A strain wave gear needs its rigid internal gear. Heights count from the face that lies on the bearing housing.

- Meshes with a flexible cup of 200 teeth, two fewer than this gear. Cup teeth: tip circle 35.21 mm when round, 0.23 mm wide at the tip, 0.28 mm deep, 12° flanks, from height 3.8 to 8.3.
- The cup is sprung out 0.12 mm at the teeth's rear, 0.175 mm at height 6.3 and 0.21 mm at the front. No backlash is wanted.
- Housing: 40 mm register, 4 mm deep. Its mouth opens to 42.6 mm for the first 0.8 mm and holds a 40 × 1 O-ring, which lies round this gear's spigot and seals on its face. A 2 mm pin stands 2 mm out at 180°, radius 24.5.
- Motor flange: seat at height 6.5, recess 42.5 H7 and 2.5 mm deep.
- On a 49 mm circle: six M3 through bolts from 30°; three M2 × 8 screws from 0°, 3.8 mm heads below the seat, reaching 3.6 mm into the housing.
- Fits a 55 H7 bore and carries 34 N m.
- The shop has no gear shaper. Yearly need: 4,000.

Without a gear shaper, 202 internal teeth this fine have to be broached. Tempered 42CrMo4 can be broached and needs no hardening afterwards. It is turned from hollow bar.

The teeth are 5 mm wide, with a 0.4 mm chamfer at both ends, against 4.5 mm on the cup. Behind them the bore opens to 36.5 mm, wider than the tooth roots, so the broach runs clear. Because the cup opens as a cone, each flank falls back 0.004 mm per millimetre toward the front, and the teeth close along their width. One straight broach could not cut this taper; two with a slight opposite twist do, one for each flank.

Pilot, spigot, faces and outside are ground in one holding on the teeth, which keeps motor, gear and housing on one axis. The spigot is 39.995 mm, with 0.005 mm of play. It alone does the centring, so the pin's hole is loose at 2.1 mm and only sets the angle. Between tooth roots and pilot 3.4 mm of steel keeps the gear stiff. The M2 heads sink 2.1 mm.

The part in CadQuery (millimetres):

```python
"""Circular spline. The rigid internal gear; z = 0 is the face that lies on the housing."""

import cadquery as cq
from math import atan, cos, pi, radians, sin, tan

BODY_D = 55  # h7
HOUSING_L = 16.5
FLANGE_T = 6.5
PILOT_D, PILOT_H = 42.5, 2  # h7, centres the motor flange
BOLT_PCD, BOLT_D, BOLTS, BOLT_AT = 49, 3.4, 6, 30  # ISO 273 clearance holes for M3
SCREWS = 3
SCREW_HOLE_D, SCREW_SINK_D, SCREW_SINK = 2.4, 4.3, 2.1
RIM = 0.4
BREAK = 0.15
FIT = 0.005  # off the diameter of the ground spigot that centres the gear
DRILL_POINT = 118
MODULE, CUP_TEETH, PRESSURE = 0.175, 200, 12
RING_TEETH = CUP_TEETH + 2
TIP_D = 35.21
TOOTH_DEPTH = 0.28
TIP_W = 0.23  # a tooth of the cup at the tip circle, before its relief
TIP_R, TIP_H = 0.15, 0.09  # radius and height of the tip relief: the tips pass 0.03 clear, and 0.01 at 34 N m
LEAD_TAPER = 0.004  # each flank of the ring falls back by this a millimetre toward the input
WAVE = MODULE  # the cam lifts the cup by this over the balls, at both ends of its long axis
SPLINE_L = FLANGE_T + PILOT_H
MOUTH_D = 36
RING_TOOTH_W = 5
RELIEF_D = 36.5
SEAT_R = 0.3  # at the feet of pilot and spigot
REGISTER_D = 40
SPIGOT_L = 2.5
PLUG_AT = 180
PLUG_PIN_HOLE = 3
CLOCK_HOLE_D = 2.1  # in the circular spline: its spigot centres it, the pin only clocks it
FRONT_Z = 24.8  # rim of the cup; this and BALL_Z, the plane of the balls that lift it, count from the housing's rear face, HOUSING_L below z = 0
CAM_T = 4
CAM_AT = -30
BALL_Z = FRONT_Z - CAM_T / 2


def point_length(d):
    return d / 2 / tan(radians(DRILL_POINT / 2))


def blind_hole(d, depth):
    """A countersunk blind hole down from z = 0."""
    return (
        cq.Workplane("XZ")
        .polyline([(0, 0), (d / 2 + BREAK, 0), (d / 2, -BREAK), (d / 2, -depth), (0, -depth - point_length(d))])
        .close()
        .revolve(360, (0, 0, 0), (0, 1, 0))
    )


def tooth_gap(way, half, slope):
    """One gap between teeth, on the X axis; way 1 cuts outward from the tip circle. half: its half width there, before the tip relief."""
    lean = atan(slope)
    root_r = (half - TOOTH_DEPTH * slope) / tan(pi / 4 - lean / 2)

    def point(depth, across):
        r = TIP_D / 2 + way * depth
        return r * cos(across / r), r * sin(across / r)

    def flank(side):
        """Three points of the tip's arc, which begins in the air, and the foot of the straight."""
        arc = [point(TIP_H - TIP_R * (sin(a) - sin(lean)), side * (half - TIP_H * slope + TIP_R * (cos(lean) - cos(a)))) for a in (radians(65), radians(40), lean)]
        return *arc, point(TOOTH_DEPTH - root_r * (1 - sin(lean)), side * root_r * cos(lean))

    near, far = flank(-1), flank(1)
    return (
        cq.Workplane("XY")
        .moveTo(*near[0])
        .threePointArc(near[1], near[2])
        .lineTo(*near[3])
        .threePointArc(point(TOOTH_DEPTH, 0), far[3])
        .lineTo(*far[2])
        .threePointArc(far[1], far[0])
        .close()
    )


def ring_gap(z):
    """A gap of the circular spline at its height z; over the balls it fits a tooth of the cup that is lifted by WAVE."""
    slope = tan(radians(PRESSURE))
    return tooth_gap(1, TIP_W / 2 + WAVE * slope + LEAD_TAPER * (HOUSING_L + z - BALL_Z), slope)


spigot_d, mouth, teeth_from = REGISTER_D - FIT, (MOUTH_D - TIP_D) / 2, SPLINE_L - RING_TOOTH_W
pin_hole = blind_hole(CLOCK_HOLE_D, PLUG_PIN_HOLE).rotate((0, 0, 0), (1, 0, 0), 180)
sections = [ring_gap(z).translate((0, 0, z)).val() for z in (teeth_from, SPLINE_L)]
gap = cq.Solid.makeLoft(sections, True)

part = (
    cq.Workplane("XZ")
    .moveTo(MOUTH_D / 2, SPLINE_L)
    .lineTo(PILOT_D / 2 - RIM, SPLINE_L)
    .lineTo(PILOT_D / 2, SPLINE_L - RIM)
    .lineTo(PILOT_D / 2, FLANGE_T + SEAT_R)
    .tangentArcPoint((SEAT_R, -SEAT_R))
    .lineTo(BODY_D / 2 - RIM, FLANGE_T)
    .lineTo(BODY_D / 2, FLANGE_T - RIM)
    .lineTo(BODY_D / 2, BREAK)
    .lineTo(BODY_D / 2 - BREAK, 0)
    .lineTo(spigot_d / 2 + SEAT_R, 0)
    .tangentArcPoint((-SEAT_R, -SEAT_R))
    .lineTo(spigot_d / 2, RIM - SPIGOT_L)
    .lineTo(spigot_d / 2 - RIM, -SPIGOT_L)
    .lineTo(RELIEF_D / 2 + BREAK, -SPIGOT_L)
    .lineTo(RELIEF_D / 2, BREAK - SPIGOT_L)
    .lineTo(RELIEF_D / 2, teeth_from)
    .lineTo(MOUTH_D / 2, teeth_from)
    .lineTo(TIP_D / 2, teeth_from + mouth)
    .lineTo(TIP_D / 2, SPLINE_L - mouth)
    .close()
    .revolve(360, (0, 0, 0), (0, 1, 0))
)

flange_top = cq.Workplane("XY", origin=(0, 0, FLANGE_T))
part = (
    part.copyWorkplane(flange_top)
    .polarArray(BOLT_PCD / 2, BOLT_AT, 360, BOLTS)
    .hole(BOLT_D)
    .copyWorkplane(flange_top)
    .polarArray(BOLT_PCD / 2, 0, 360, SCREWS)
    .cboreHole(SCREW_HOLE_D, SCREW_SINK_D, SCREW_SINK)
)
part = part.cut(pin_hole.translate((BOLT_PCD / 2, 0, 0)).rotate((0, 0, 0), (0, 0, 1), PLUG_AT))

gaps = cq.Workplane("XY").polarArray(0, CAM_AT, 360, RING_TEETH).eachpoint(lambda loc: gap.moved(loc))
result = part.cut(gaps)
```
